- The last sheet of a motor's stator stack, 16.1 mm high. It carries flux like the rest of the stack and leaves a flat end face.
- Angles start at one tooth; radii from the axis.
- Rotor: 26.9 mm across, four poles, about 0.9 T in the gap (estimate), up to 4,700 rpm.
- Six coils, needle-wound round the teeth, each fill 15.25 to 21.65 mm of radius and 4 mm beside the tooth, over a 0.25 mm liner.
- The sheet below has six round projections, 1.52 mm across and 0.2 high, at radius 24.8, midway between teeth.
- Housing bores: 54 mm.
- Three 2.5 mm screws pass at radius 25.5, at 0, 120 and 240°.
- An insulator's 1.75 mm pegs enter at radius 24, at 60, 180 and 300°.
- 20,000 a year.

Flux reverses at up to 157 Hz, so the sheet is thin electrical steel, 0.35 mm, stamped in a progressive die.

- The bore is 28 mm, for 0.55 mm of air. Slot openings of 2.4 mm let the winding needle in and leave 12.3 mm of tooth face.
- The tooth is 7 mm wide: 0.9 × 12.3 / 7 = 1.6 T. The yoke takes half of that flux and is 3.8 mm at the slot corners, about 1.5 T.
- The screw grooves, 3 mm wide, lie behind teeth, where the flux parts to both sides.
- Six 1.5 mm holes go right through and grip the projections, which end 0.15 mm below the face. They leave 2.7 mm of yoke, in this one sheet only.
- The rim is 53.94 mm, a sliding fit in the housing.

The model, in build123d:

```python
"""Stator end lamination."""

import math
from build123d import *

TIE_CIRCLE, TIES = 51, 3
STATOR_D, STATOR_PLAY = 54, 0.06
SHEET_T = 0.35
GROOVE_W = 3
BORE_D, SLOTS = 28, 6
TOOTH_W, SHOE_U, FLOOR_U, FLOOR_V = 7, 15, 21.9, 7.7  # along (u) and across (v) a tooth
SLOT_OPEN, SLOT_NECK, SLOT_R = 2.4, 15, 0.5
LOCK_D, LOCK_H, LOCK_GRIP, STATOR_LOCK_R = 1.5, 0.2, 0.02, 24.8  # interlocking half-shears
PEG_HOLE = 2
PEG_R = 24
TOOTH_ANGLES = [k * 360 / SLOTS for k in range(SLOTS)]
TIE_ANGLES = [k * 360 / TIES for k in range(TIES)]
PEG_ANGLES = [a for a in TOOTH_ANGLES if a not in TIE_ANGLES]
UP = (Align.CENTER, Align.CENTER, Align.MIN)


def turned(angle, u, v=0):
    """The point u along and v across the radius at that angle."""
    c, s = math.cos(math.radians(angle)), math.sin(math.radians(angle))
    return u * c - v * s, u * s + v * c


def around(radius, angles, z=0):
    """Places on a circle, each with its x pointing outward."""
    return [Rot(0, 0, a) * Pos(radius, 0, z) for a in angles]


def slot_corners():
    """One winding slot about the x axis: from the neck along a shoe, a tooth and the yoke, and back."""
    side = [(SLOT_NECK, SLOT_OPEN / 2)] + [turned(180 / SLOTS, u, -v) for u, v in ((SHOE_U, TOOTH_W / 2), (FLOOR_U, TOOTH_W / 2), (FLOOR_U, FLOOR_V))]
    return side + [(x, -y) for x, y in reversed(side)]


def slot_punch():
    """The slot with its opening into the bore: corners and their radii."""
    inside = BORE_D / 2 - 2
    return [(inside, SLOT_OPEN / 2, SLOT_R), *[(x, y, SLOT_R) for x, y in slot_corners()], (inside, -SLOT_OPEN / 2, SLOT_R)]


STATOR_LOCKS = around(STATOR_LOCK_R, [a + 180 / SLOTS for a in TOOTH_ANGLES])


def stator_outline():
    with BuildSketch() as slot:
        Polygon(*[p[:2] for p in slot_punch()], align=None)
        fillet(slot.vertices(), SLOT_R)
    with BuildSketch() as outline:
        Circle((STATOR_D - STATOR_PLAY) / 2)
        Circle(BORE_D / 2, mode=Mode.SUBTRACT)
        with PolarLocations(0, SLOTS, 180 / SLOTS):
            add(slot.sketch, mode=Mode.SUBTRACT)
        with PolarLocations(TIE_CIRCLE / 2 + GROOVE_W / 2, TIES):
            SlotCenterToCenter(GROOVE_W, GROOVE_W, mode=Mode.SUBTRACT)
        with Locations(*around(PEG_R, PEG_ANGLES)):
            Circle(PEG_HOLE / 2, mode=Mode.SUBTRACT)
    return outline.sketch


outline = stator_outline()
locks = STATOR_LOCKS
pierced = True

with BuildPart() as sheet:
    extrude(outline, amount=SHEET_T)
    with Locations(*locks):
        Cylinder(LOCK_D / 2, SHEET_T if pierced else LOCK_H, align=UP, mode=Mode.SUBTRACT)
        if not pierced:
            with Locations((0, 0, SHEET_T)):
                Cylinder((LOCK_D + LOCK_GRIP) / 2, LOCK_H, align=UP)

result = sheet.part
```
